Handle brackets, a top hinge and a door rest are screwed to the foam-filled bodies, of 0.61 and 0.76 mm sheet steel, of an undercounter freezer, and this part, buried in the foam behind the sheet, gives each of them a pair of M5 threads 24 mm apart. Centred on the screw pair it has a space of 49 × 21 mm, and the screws reach 6.6 to 7.2 mm past the face it lies on. The worst load is a 150 N pull outward on the top hinge's pin, 42 mm below its screws, while the hinge levers on its upper edge 13 mm above them; nobody can reach the part once the foam has set, and 8,000 are needed a year, four to a freezer.

Shell and door sheets are thinner than the 0.8 pitch of an M5 thread, so the threads need a thicker piece behind them, and it must last as long as the cabinet. I crop it from S235 strip, drill and tap it, and zinc plate it.

At 6.35 thick it holds 6.35 / 0.8 = 7.9 turns and uses nearly all of the screw that comes through. The levered hinge pulls with 150 × (42 + 13) / 13 = 635 N, about 320 N on each screw, little for a steel thread of that length.

Both threads sit in one plate of 44 × 16, so the plate cannot spin when the second screw is tightened. That outline fits the tightest of the four places, and as the plate is symmetrical it can go in either way round. One size serves all four places, which makes a run of 8,000 from a single strip and one drilling set-up.

The model, in CadQuery:

```python
"""Nut plate."""

import cadquery as cq

NUT_L, NUT_W, NUT_T, NUT_PITCH = 44, 16, 6.35, 24  # buried nut plates

NUT_HOLES = (-NUT_PITCH / 2, NUT_PITCH / 2)

result = (
    cq.Workplane("XY")
    .box(NUT_L, NUT_W, NUT_T, centered=(True, True, False))
    .faces(">Z")
    .workplane(origin=(0, 0, 0))
    .pushPoints([(x, 0) for x in NUT_HOLES])
    .hole(5)
)
```
